This is the soft lining between a finger stump and the hard socket of a prosthesis. It is worn against skin all day, washed often, and renewed when worn.

Inside, it follows a cast of the stump: about 20 mm across at its middle, 29 mm at its mouth. The socket is printed round the thickness you choose, up to 2 mm a side and 4 mm at the end.

Measure from the flat end of the socket's room. A steel mount and a flush screw head lie there, and the stump's end presses toward them. The socket has a window on the thumb side, from about 2 to 31 mm and about 18 mm wide. In the wall opposite are two grooves, 14 × 3 mm, at 7.6 and 13.6 mm; they are about 1 mm deep in the middle and up to 2.9 mm at their ends. The socket's mouth is cut on a curve, at about 36 mm on the palm side, 38 mm at the sides and 42 mm at the back. Its wall is 1.5 mm thick there, and 2.4 mm at the window's inner end.

Freeing the finger pulls the socket off the stump with up to 10 N. The liner must pass that on without glue. The socket's edge must not touch skin. 300 a year, each to measure.

Skin contact, stretch and washing point to silicone. Each liner fits one person, so it is cast in a printed mould rather than a machined one.

The wall is 1 mm, which keeps the socket slim. The end is 2.2 mm thick, since the stump presses there against steel and a screw head. Its inner edge is rounded by 3.5 mm.

To hold without glue, the liner uses the socket's openings. A raised pad fills the window with 0.3 mm of room all round and stays 0.6 mm below the socket's skin, so it does not catch. Two ribs fill the grooves on the far side. Pad and ribs face opposite ways, so the liner has to fold inward before it can leave.

At the mouth it thickens into a rim that lies on the socket's edge and runs 2.2 mm past it, with rounded edges.

CAD program (CadQuery, mm):

```python
"""Liner. The flat end of the socket's room lies at x = -18.4, and the mouth faces -x; +y is the palm side, +z the thumb side."""

import math
import cadquery as cq

BACK_Y = -5.5
SHANK_DEPTH = 8.4
BOX_FLOOR_X = -16
SHANK_Y = BACK_Y + SHANK_DEPTH / 2
SOCKET = [(-65, -16.4, 21.4, 18, 1.5, 1.5), (-61, -16.3, 20.6, 17.6, 1.5, 1.5), (-55, -15.8, 18.7, 16.5, 1.5, 1.5), (-49, -14.3, 15.5, 14.1, 1.5, 1.5),
          (-41, -14.1, 13.1, 12.9, 1.9, 1.7), (-32, -14.1, 12, 12.6, 3, 2.1), (-24, -13.6, 10.6, 11.9, 3.9, 2.3), (-19, -12.1, 9.3, 10.8, 3.9, 2.4),
          (-15.5, -10.3, 7.7, 9.5, 3.9, 2.4), (-13.2, -8.2, 5.6, 7.3, 3.9, 2.4), (-11.4, -5.2, 2.6, 4.1, 3.9, 2.4)]
FULLNESS = 2.4  # 2 would be an ellipse
BRIM = [(-62.5, -19), (-57.2, -12), (-56, -5), (-57, 4), (-57, 11), (-54.2, 18), (-50, 24)]  # trim line, seen along z
WINDOW = [(4, -49.6, -21.4, -7, 3.1, 2, 4.2), (17, -49.6, -17.9, -15.7, 10.1, 5.4, 9.6)]
LINER_WALL, LINER_FLOOR = 1, 2.2  # the floor pads the end of the stump, and lies flat on mount and screw head
STUMP_R = 3.5
LINER_RIM = 2.2
RIM_SUNK, RIM_R = 0.1, 0.6
PAD_SUNK, PAD_GAP, PAD_R = 0.6, 0.3, 0.6
RIBS_X, RIB_LENGTH, RIB_WIDTH, RIB_R = (-26, -32), 14, 3, 1.2  # they key into the socket's far side, opposite the pad
MOUNT_T = 2.4
MOUNT_BACK_X = BOX_FLOOR_X - MOUNT_T
RIB_WALL = 1.2
ROOM_CHAMFER = 0.9  # round the end of the liner's room


def smooth(rows, count):
    """Rows at even steps on curves that pass through the given rows and never overshoot them."""
    steps = [math.hypot(b[0] - a[0], b[1] - a[1], (b[3] - a[3]) * 0.7) for a, b in zip(rows, rows[1:])]
    rates = [[(v - u) / h for u, v in zip(a, b)] for a, b, h in zip(rows, rows[1:], steps)]
    slopes = [rates[0], *([2 * p * q / (p + q) if p * q > 0 else 0 for p, q in zip(a, b)] for a, b in zip(rates, rates[1:])), rates[-1]]
    out = []
    for i in range(count):
        s, k = i * sum(steps) / (count - 1), 0
        while k < len(steps) - 1 and s > steps[k]:
            s, k = s - steps[k], k + 1
        t, h = s / steps[k], steps[k]
        out.append([(1 + 2 * t) * (1 - t) ** 2 * a + t * (1 - t) ** 2 * h * p + t * t * (3 - 2 * t) * b + t * t * (t - 1) * h * q
                    for a, b, p, q in zip(rows[k], rows[k + 1], slopes[k], slopes[k + 1])])
    return out


def socket_form(walls=0, inset=0.0, end_x=SOCKET[-1][0]):
    """The socket's skin, or the form that lies so many walls and a further inset inside it, up to end_x."""
    fine = smooth(SOCKET, 120)
    rows = []
    for before, row, after in zip([fine[0], *fine], fine, [*fine[1:], fine[-1]]):
        back, palm, side = ((walls * row[wall] + inset) * math.hypot(1, (after[i] - before[i]) / (after[0] - before[0])) for i, wall in ((1, 4), (2, 4), (3, 5)))
        rows.append((row[0], row[1] + back, row[2] - palm, row[3] - side))
    rows = [row for row in rows if row[0] < end_x + 0.01]
    rows[-1] = (end_x, *rows[-1][1:])
    turns = [math.radians(-90 + 15 * k) for k in range(24)]
    reach = [(abs(math.cos(t)) ** FULLNESS + abs(math.sin(t)) ** FULLNESS) ** (-1 / FULLNESS) for t in turns]
    sections = []
    for x, back, palm, side in smooth(rows, 18):
        points = [cq.Vector(x, (back + palm) / 2 + (palm - back) / 2 * r * math.cos(t), side * r * math.sin(t)) for t, r in zip(turns, reach)]
        sections.append(cq.Wire.assembleEdges([cq.Edge.makeSpline(points, periodic=True, parameters=list(range(25)))]))
    return cq.Workplane(obj=cq.Solid.makeLoft(sections))


def behind_brim(offset=0.0):
    """All that lies on the hand's side of the trim line, moved toward the hand by offset."""
    return (
        cq.Workplane("XY")
        .spline([(x - offset, y) for x, y in BRIM])
        .lineTo(BRIM[-1][0] - offset, 40)
        .lineTo(-110, 40)
        .lineTo(-110, -40)
        .lineTo(BRIM[0][0] - offset, -40)
        .close()
        .extrude(40, both=True)
    )


def window_form(inset=0.0):
    """The window's opening; it widens outward so that its walls stand square to the skin."""
    outlines = []
    for z, x0, x1, y0, y1, r0, r1 in WINDOW:
        outline = (
            cq.Sketch()
            .rect(x1 - x0 - 2 * inset, y1 - y0 - 2 * inset)
            .vertices("<X").fillet(r0 - inset)
            .reset()
            .vertices(">X").fillet(r1 - inset)
            .reset()
        )
        outlines.append(outline.moved(cq.Location(cq.Vector((x0 + x1) / 2, (y0 + y1) / 2, z))))
    return cq.Workplane("XY").placeSketch(*outlines).loft(ruled=True)


def room_form():
    # The room for the liner; it ends on the back of the mount
    return socket_form(1, end_x=MOUNT_BACK_X).faces(">X").edges().chamfer(ROOM_CHAMFER)


def ribs_form():
    # The liner's ribs and their grooves in the socket
    return (
        cq.Workplane("XY")
        .pushPoints([(x, SHANK_Y) for x in RIBS_X])
        .rect(RIB_WIDTH, RIB_LENGTH)
        .extrude(-20)
        .edges("|Z").fillet(RIB_R)
        .intersect(socket_form(inset=RIB_WALL, end_x=BOX_FLOOR_X))
    )


def liner_outside():
    """The liner before it is hollowed and trimmed: body, rim, the pad that keys into the window, and the ribs."""
    pad = (
        socket_form(inset=PAD_SUNK, end_x=BOX_FLOOR_X)
        .intersect(window_form(PAD_GAP))
        .faces(">Z").edges().fillet(PAD_R)
    )
    rim = socket_form(inset=RIM_SUNK, end_x=BOX_FLOOR_X).intersect(behind_brim())
    return room_form().cut(behind_brim(1)).union(rim).union(pad).union(ribs_form())


def stump_form():
    # The room for the stump
    return socket_form(1, LINER_WALL, MOUNT_BACK_X - LINER_FLOOR).faces(">X").edges().fillet(STUMP_R)


liner = liner_outside().cut(behind_brim(LINER_RIM)).cut(stump_form())
liner = liner.faces().sort(lambda f: f.BoundingBox().xmax)[0].edges().fillet(RIM_R)

result = liner
```
